A camera lift folds on pairs of links, and a single kind of pin should serve all six of its joints.

Measured from the lift's middle plane:

- On each side a plate about 6 mm thick (a link or a fixed ear) has an 8 mm hole. Its inner face is at 33.1 mm.
- Between the plates the pin passes plastic bushes with a bore of 8.1 or 8.2 mm, which swing on it through about 62 degrees at most.
- In the worst joint an actuator pushes with 500 N at 12.75 mm on one side, and a gas spring with 150 N at 12.75 mm on the other.
- A cable passes 47 mm out on one side.
- The pin must not turn in the plates, or it would wear the aluminium.
- It goes in from one side, and comes out for service.
- Sewage and grit. 720 a year.

The worst joint sizes the pin. The support next to the actuator takes 387 N, which bends the pin with 387 x 23.4 = 9.1 N m. On a 7.97 mm shank that is 182 MPa. 303 stainless yields at about 240 MPa even when soft, resists the water and turns quickly on a bar lathe.

A pin with a press fit along its whole length would pass the bushes, but some 80 mm of it would scrape through the first plate's 8 mm hole, and it would then sit tight in both plates and be hard to drive out. So the shank is 7.97 mm and slides through everything, and only a land of 8.04 mm under the head is pressed, into the plate next to the head. That stops it turning and still lets it be driven out.

An 11 mm head, 2 mm high, stops it on that side. On the other a circlip sits in a 7.6 mm groove right outside the plate. The ends stand 41.1 and 42 mm out, clear of the cable.

The part in FreeCAD (millimetres):

```python
"""Lift pin. The shank slides through every hole; only the land under the head is pressed, into the far link or ear. One circlip holds the near side."""

import FreeCAD as App
import Part
from FreeCAD import Vector

LINK_Y = 33.1
LINK_T = 6
PIN_D = 8


def turned(profile):
    """Revolves (diameter, length) corners."""
    points = [Vector(d / 2, 0, z) for d, z in profile]
    face = Part.Face(Part.makePolygon(points + points[:1]))
    return face.revolve(Vector(0, 0, 0), Vector(0, 0, 1), 360)


d, land, head = PIN_D - 0.03, PIN_D + 0.04, LINK_Y + LINK_T
groove = [(d, -head - 1), (7.6, -head - 1), (7.6, -head), (d, -head)]

result = turned([(0, -42), (d - 1.6, -42), (d, -41.2), *groove, (d, LINK_Y), (land, LINK_Y + 0.5), (land, head), (11, head), (11, head + 1.5), (10, head + 2), (0, head + 2)])
Part.show(result)
```
